- Function: carry one row of eight jug hangers, which slide along it as the lane spacing changes.
- Hangers: 56 mm long along the bar, centred between ±53.5 and ±373 mm from its middle. Each has a T-slot open upward: head 14.2 mm wide and 5.2 mm high, neck 9 mm wide and 4.4 mm deep.
- Guide blocks: two, 44 mm across the bar and 54 mm along it, standing on top at ±307 mm. Each is 32 mm high with four M5 clearance holes, 0 and 14 mm behind the bar's centreline and 20.5 mm either side of the block's middle. Screws are 40 mm long.
- Load: 26 N down at each hanger.
- Side plates stand 480 mm either side of the middle. Nearer in, an air cylinder lies beside each end of the bar, its inner face 405 mm from the middle.
- Food-grade grease, wiped and renewed at cleaning. Ten a year.

The outermost hanger reaches 373 + 28 = 401 mm, so the bar is 806 mm long and supports every hanger over its full length. That leaves 2 mm to the air cylinder at each end.

It is milled to a T from 6061-T6 flat bar. The upper part is 44 x 10 mm, as wide as the guide blocks. Below it hangs a tongue with an 8 mm neck and a head 14 x 5 mm, which leaves 0.1 mm a side in the slots. Its ends are chamfered 2 mm to lead it through eight hangers. Hard anodising resists wear from the sliding.

Pockets from below leave a 4 mm skin beside the tongue and full thickness under the blocks, where M5 threads take 8 mm of screw. The pocketed section has I = 14,000 mm⁴. Between blocks 614 mm apart, the eight loads bend it about 0.4 mm.

CAD program (CadQuery, mm):

```python
"""Middle bar."""

import cadquery as cq

GUIDE_Y = 307
BAR_POCKETS = ((-274, 274), (340, 396), (-396, -340))
BAR_W = 44
BAR_T = 10
MIDDLE_HALF = 403
TONGUE_W, TONGUE_H, TONGUE_NECK, TONGUE_HEAD = 14, 10, 8, 5  # an inverted T, on which the hangers slide in NSF H1 grease
BLOCK_SCREWS = (28, 41)
MIDDLE_SCREW_X = (0, 14)  # behind the bar's centreline, to match the guide blocks' holes
SIDES = (-1, 1)


def pocket(x0, x1, y0, y1, r, depth):
    """Sunk upward from the bar's underside."""
    return (
        cq.Workplane("XY", origin=((x0 + x1) / 2, (y0 + y1) / 2, 0))
        .rect(x1 - x0, y1 - y0)
        .extrude(depth)
        .edges("|Z")
        .fillet(r)
    )


length = 2 * MIDDLE_HALF

bar = cq.Workplane("XY").box(BAR_W, length, BAR_T, centered=(True, True, False))
neck = cq.Workplane("XY").rect(TONGUE_NECK, length).extrude(-(TONGUE_H - TONGUE_HEAD))
head = (
    cq.Workplane("XY", origin=(0, 0, -TONGUE_H))
    .rect(TONGUE_W, length)
    .extrude(TONGUE_HEAD)
    .edges("|Z")
    .chamfer(2)  # leads it through the hangers
)
bar = bar.union(neck.union(head))

near, far = TONGUE_W / 2 + 0.5, BAR_W / 2 - 2.5
for x0, x1 in ((-far, -near), (near, far)):
    for y0, y1 in BAR_POCKETS:
        bar = bar.cut(pocket(x0, x1, y0, y1, 5.5, BAR_T - 4))

screws = [(x, s * GUIDE_Y + t * BLOCK_SCREWS[1] / 2) for s in SIDES for x in MIDDLE_SCREW_X for t in SIDES]
bar = bar.cut(
    cq.Workplane("XY", origin=(0, 0, BAR_T))
    .pushPoints(screws)
    .circle(5 / 2)
    .extrude(-(BAR_T + TONGUE_H))
)

result = bar
```
